Under a horizontal belt pulley in a robot's arm, one piece must keep the belt from slipping off downwards and also give the rising shaft's rubber buffer a face to land on. Heights count from the pulley's underside. The pulley has a recess 50 mm across and 8.65 mm deep, with six M4 clearance holes on a 35 mm circle in its floor; the screws come from below and have button heads 7.6 mm across and 2.2 mm high. The belt's back runs at a diameter of 75.4 mm. The buffer, 34 mm across on a 20 mm shaft, must be able to rise at least 4 mm into the pulley, and lands with up to 500 N. 60 a year.

Belt guide and landing face lie at different heights, so the flange is shaped like a dish. Its crown sits on the recess floor and is 4 mm thick, which puts the landing face 4.65 mm up inside the pulley. The dish is 45 mm wide inside, ample for the 34 mm buffer.

A brim 77 mm across and 1.2 mm thick stands past the belt's back. It lies 0.1 mm clear of the pulley, so the screws clamp the crown and never bend the brim.

The buffer overlaps the screw heads. I therefore sink the heads in 2.5 mm counterbores, 0.3 mm below the face, so that the rubber meets flat metal. That leaves 1.5 mm under each head.

The dish is turned from 6061 bar, which keeps crown and brim true to each other, and then drilled. Anodising gives the brim a harder surface where the belt's edge rubs.

The model, in OpenSCAD:

```openscad
// Spline pulley flange.

$fn = 96;
eps = 0.01;

CLEAR = 4.5;  // M4, ISO 273, medium
COUNTERBORE = 8;
LEAD_IN = 0.5;
OUTER_Z = 462;
FLOOR = 12;
FLOOR_Z = OUTER_Z + FLOOR;
NUT_FLANGE_T = 6;
SPLINE_NUT_NOSE = 12;
SPLINE_NUT_PCD = 35;
SLEEVE_FLANGE_T = 6;
SLEEVE_H = 77;
SLEEVE_TOP = FLOOR_Z + SLEEVE_FLANGE_T;
SPLINE_NUT_BOTTOM = SLEEVE_TOP - SLEEVE_H - NUT_FLANGE_T - SPLINE_NUT_NOSE;

SPLINE_BELT_PITCH = 5;
SPLINE_BELT_WIDTH = 20;
SPLINE_BELT_LARGE = 46;  // teeth
SPLINE_BELT_Z = 382;
SPLINE_BELT_R2 = SPLINE_BELT_LARGE * SPLINE_BELT_PITCH / (2 * PI);

PULLEY_BORE = 21;
PULLEY_FLANGE = 1.2;
PULLEY_PLAY = 1.3;
FLANGE_OVER = 2;  // flanges stand so far over the pitch circle
SPLINE_PULLEY_WEB = 5;
SPLINE_PULLEY_Z = SPLINE_BELT_Z - (SPLINE_BELT_WIDTH + PULLEY_PLAY) / 2;

// the spline pulley's flange is dished; the collar's buffer lands in it
DISH_D = 50;
DISH_BORE = 45;
DISH_T = 4;
DISH_SUNK = 2.5;

SPLINE_SEAT = SPLINE_NUT_BOTTOM - SPLINE_PULLEY_Z;  // the nut's face, over the pulley's underside
DISH_TOP = SPLINE_SEAT - SPLINE_PULLEY_WEB;

// the screws clamp its crown, and the brim stands just clear
module spline_flange_section() {
    r = round(2 * (SPLINE_BELT_R2 + FLANGE_OVER)) / 2;
    brim = -0.1;
    bottom = brim - PULLEY_FLANGE;
    under = DISH_TOP - DISH_T;
    dish_r = (DISH_D - 0.1) / 2;
    crown_chamfer = LEAD_IN + 0.3;

    polygon([
        [DISH_BORE / 2, bottom + LEAD_IN],
        [DISH_BORE / 2 + LEAD_IN, bottom],
        [r, bottom],
        [r, brim],
        [dish_r, brim],
        [dish_r, DISH_TOP - crown_chamfer],
        [dish_r - crown_chamfer, DISH_TOP],
        [PULLEY_BORE / 2, DISH_TOP],
        [PULLEY_BORE / 2, under],
        [DISH_BORE / 2, under]
    ]);
}

// Screw hole up from z = 0, its head let into the underside.
module counterbored(through, depth) {
    translate([0, 0, -eps]) {
        cylinder(d = CLEAR, h = through + 2 * eps);
        cylinder(d = COUNTERBORE, h = depth + eps);
    }
}

difference() {
    rotate_extrude() spline_flange_section();

    for (k = [0:5])
        rotate([0, 0, 60 * k])
            translate([SPLINE_NUT_PCD / 2, 0, DISH_TOP - DISH_T])
                counterbored(DISH_T, DISH_SUNK);
}
```
